A table tripod for a phone gimbal has three folding legs. Closed, they form a round handle 32 mm across; open, they carry 0.72 kg.

Measured from the hinge pin, which lies 10.5 mm from the handle's centre line:

- Pin 3 mm, in a fork 11.4 mm wide.
- On each side of the leg goes a rubber friction washer, 7.5 x 1 mm, to be squeezed to 0.8 mm.
- The leg opens by 76 degrees, to 14 degrees under level. There the fork's roof stops it, on a face parallel to the leg: 5.2 mm above the pin, square to the leg, and from 2.4 to about 4 mm outward along it. Closed, the leg stops against the fork's back wall, about 5.8 mm inward of the pin.
- The floor is 33.9 mm below the pin. A rubber foot, 18 x 11 x 1.5 mm, lies flat on it, centred 115 mm out.
- Worst case: the whole weight, 7 N, on one foot.

We need 180,000 legs a year.

The stop is what loads this leg. 7 N x 115 mm = 0.8 N m, held about 3 mm from the pin, makes some 270 N on a face of about 6 x 1.7 mm, or 26 MPa. PA6-GF30 bears that, and moulding suits the number.

The outside is a third of the 32 mm cylinder, 26.4 mm wide, so three legs close to a handle. A solid third would sink and weigh too much. The inside is hollowed to a 2 mm skin with crossed ribs in four cells, drafted from 1 mm at the open side to about 1.3 mm at the skin, open toward the middle, where the closed legs hide them.

The tongue is 11 mm wide. Seats 0.6 mm deep in its flanks leave each washer 0.8 mm in the fork. The pin's hole is 3.2 mm, so the leg turns on the pin and the rubber alone makes the friction.

The tip is cut aslant, parallel to the floor when open, so the foot lies flat. Two slides form the tongue's flanks and hole.

The part in build123d (millimetres):

```python
"""Leg. The origin is on the pin's axis, in the middle of the tongue; x runs along the leg and z toward its outside. When the leg is open, x points 14 degrees under level."""

import math
from build123d import *

DRAFT = 0.75
WALL = 1.5
EDGE = 0.5
RUN = 0.3
HUB_R = 16
LEG_SPREAD = 76
LEG_PIN_R = 10.5
LEG_PIN_Z = 33.9
LEG_ROOT, LEG_TIP, LEG_HALF, LEG_KEEL, LEG_WALL, LEG_RIB, LEG_CELL, LEG_CELLS = 7.6, 127.7, 13.2, -9, 2, 1.3, 26.4, 4
TONGUE_W, TONGUE_FLAT = 11, 5.2
LEG_HOLE = 3.2
LEG_WASHER_D = 7.5
LEG_WASHER_SINK = 0.6
LEG_PANEL, LEG_PANEL_W, LEG_GROOVE, LEG_GROOVE_DEPTH = (18.5, 116), 13.5, 0.7, 0.35
FOOT_T = 1.5
SOLE_FROM = 107.5
SOLE_RIBS = (0, 4.2, 8.4, 14)
TONGUE_R = HUB_R - LEG_PIN_R


def tan(degrees):
    return math.tan(math.radians(degrees))


LEG_IN_HUB = Pos(LEG_PIN_R, 0, LEG_PIN_Z) * Rot(0, 90 - LEG_SPREAD, 0)


def outline(points, plane=Plane.XY):
    """A closed sketch through points (u, v), or (u, v, radius) at a rounded corner."""
    with BuildSketch(plane) as sketch:
        with BuildLine():
            Polyline([p[:2] for p in points], close=True)
        make_face()
        for p in points:
            if len(p) > 2:
                fillet(sketch.vertices().sort_by_distance((*p[:2], 0))[0], p[2])
    face = sketch.sketch.face()
    return face if face.normal_at().dot(plane.z_dir) > 0 else -face


def side_view(points):
    return outline(points, Plane.XZ)


def oblong(u0, u1, v0, v1, plane=Plane.XY, radius=0):
    return outline([(u, v, radius)[:3 if radius else 2] for u, v in ((u0, v0), (u1, v0), (u1, v1), (u0, v1))], plane)


def level(z):
    return Plane.XY.offset(z)


def station(x):
    return Plane.YZ.offset(x)


def peg(d, start, end, at=(0, 0), plane=Plane.XY, draft=DRAFT):
    """A boss or core pin along the plane's normal: d across at start, and drafted toward end."""
    foot = Plane(plane.from_local_coords((*at, start)), x_dir=plane.x_dir, z_dir=plane.z_dir * (1 if end > start else -1))
    length = abs(end - start)
    return Solid.make_cone(d / 2, d / 2 - length * tan(draft), length, foot) if draft else Solid.make_cylinder(d / 2, length, foot)


def bore(d, start, end, at=(0, 0), plane=Plane.XY):
    return peg(d, start, end, at, plane, 0)


def slab(x0, x1, y0, y1, z0, z1):
    return Solid.make_box(abs(x1 - x0), abs(y1 - y0), abs(z1 - z0), Plane((min(x0, x1), min(y0, y1), min(z0, z1))))


def grown(face, amount):
    return Face(face.outer_wire().offset_2d(amount, kind=Kind.INTERSECTION))


def leg_round(radius, start, end):
    """A cylinder about the line on which the closed legs meet."""
    return bore(2 * radius, start, end, (0, -LEG_PIN_R), Plane.YZ)


def leg_pockets():
    """Outlines between the ribs, on one side of the keel."""
    first, wide = LEG_ROOT + LEG_RIB / 2 + RUN, LEG_HALF + 0.2
    for k in range(LEG_CELLS):
        a, b = max(LEG_ROOT + k * LEG_CELL - 0.4, first), LEG_ROOT + (k + 1) * LEG_CELL - 0.4
        middle = ((a + b) / 2, 0)
        yield from ([(a, 0), middle, (a, wide)], [middle, (b, 0), (b, wide)], [(a, wide), middle, (b, wide)])
    for y0, y1 in zip(SOLE_RIBS, SOLE_RIBS[1:]):
        yield [(b, y0), (LEG_TIP - WALL, y0), (LEG_TIP - WALL, y1), (b, y1)]


def leg_hinge_holes():
    """The hole for the pin, and on each flank a seat for a friction washer."""
    seats = [peg(LEG_WASHER_D + RUN, side * (TONGUE_W / 2 - LEG_WASHER_SINK), side * TONGUE_W, plane=Plane.XZ, draft=-3) for side in (-1, 1)]
    return [bore(LEG_HOLE, -HUB_R, HUB_R, plane=Plane.XZ), *seats]


edge = math.sqrt(HUB_R ** 2 - LEG_HALF ** 2) - LEG_PIN_R
flank = (LEG_HALF - RUN) / tan(60) - LEG_PIN_R + RUN
keel = (LEG_KEEL + LEG_PIN_R - RUN) * tan(60)
with BuildPart() as leg:
    with BuildSketch(station(0)):
        with BuildLine():
            ThreePointArc((-LEG_HALF, edge), (0, TONGUE_R), (LEG_HALF, edge))
            Polyline((LEG_HALF, edge), (LEG_HALF - RUN, flank), (keel, LEG_KEEL), (-keel, LEG_KEEL), (RUN - LEG_HALF, flank), (-LEG_HALF, edge))
        make_face()
    extrude(amount=LEG_TIP + 1)
    extrude(side_view([(LEG_ROOT, edge), (LEG_ROOT + 0.15, LEG_KEEL - 1), (LEG_TIP - 0.15, LEG_KEEL - 1), (LEG_TIP, edge), (LEG_TIP - 0.15, TONGUE_R + 1), (LEG_ROOT + 0.15, TONGUE_R + 1)]),
            HUB_R, both=True, mode=Mode.INTERSECT)
    add(LEG_IN_HUB.inverse() * slab(SOLE_FROM, 2 * LEG_TIP, -HUB_R, HUB_R, -HUB_R, FOOT_T), mode=Mode.SUBTRACT)
    with BuildPart():  # tongue; its underside is the stop of the closed leg
        add(bore(2 * TONGUE_R, -TONGUE_W / 2, TONGUE_W / 2, plane=Plane.XZ))
        extrude(side_view([(0, -TONGUE_R), (LEG_ROOT + 1, -TONGUE_R - 0.37), (LEG_ROOT + 1, TONGUE_R), (0, TONGUE_R)]), TONGUE_W / 2, both=True)
        split(bisect_by=level(TONGUE_FLAT), keep=Keep.BOTTOM)
        add(leg_round(HUB_R, -HUB_R, HUB_R), mode=Mode.INTERSECT)
        extrude(oblong(-3.3, LEG_ROOT - 1, LEG_WALL - TONGUE_W / 2, TONGUE_W / 2 - LEG_WALL, level(LEG_KEEL), EDGE), 2.6 - LEG_KEEL, taper=DRAFT, mode=Mode.SUBTRACT)
        add(leg_hinge_holes(), mode=Mode.SUBTRACT)
    with BuildPart(mode=Mode.SUBTRACT):
        with BuildSketch(level(LEG_KEEL - 1)) as pockets:
            for corners in leg_pockets():
                add(grown(outline(corners), RUN / 2 - LEG_RIB / 2))
            fillet(pockets.vertices(), EDGE)
            mirror(about=Plane.XZ)
        extrude(amount=HUB_R, dir=(0, 0, 1), taper=DRAFT)
        add(leg_round(HUB_R - LEG_WALL, 0, LEG_TIP), mode=Mode.INTERSECT)
    with BuildPart(mode=Mode.SUBTRACT):  # groove round the panel on its back
        with BuildSketch():
            add(oblong(*LEG_PANEL, -LEG_PANEL_W / 2, LEG_PANEL_W / 2, radius=2.5))
            add(oblong(LEG_PANEL[0] + LEG_GROOVE, LEG_PANEL[1] - LEG_GROOVE, LEG_GROOVE - LEG_PANEL_W / 2, LEG_PANEL_W / 2 - LEG_GROOVE, radius=2.5 - LEG_GROOVE), mode=Mode.SUBTRACT)
        extrude(amount=HUB_R)
        add(leg_round(HUB_R - LEG_GROOVE_DEPTH, 0, LEG_TIP), mode=Mode.SUBTRACT)

result = leg.part
```
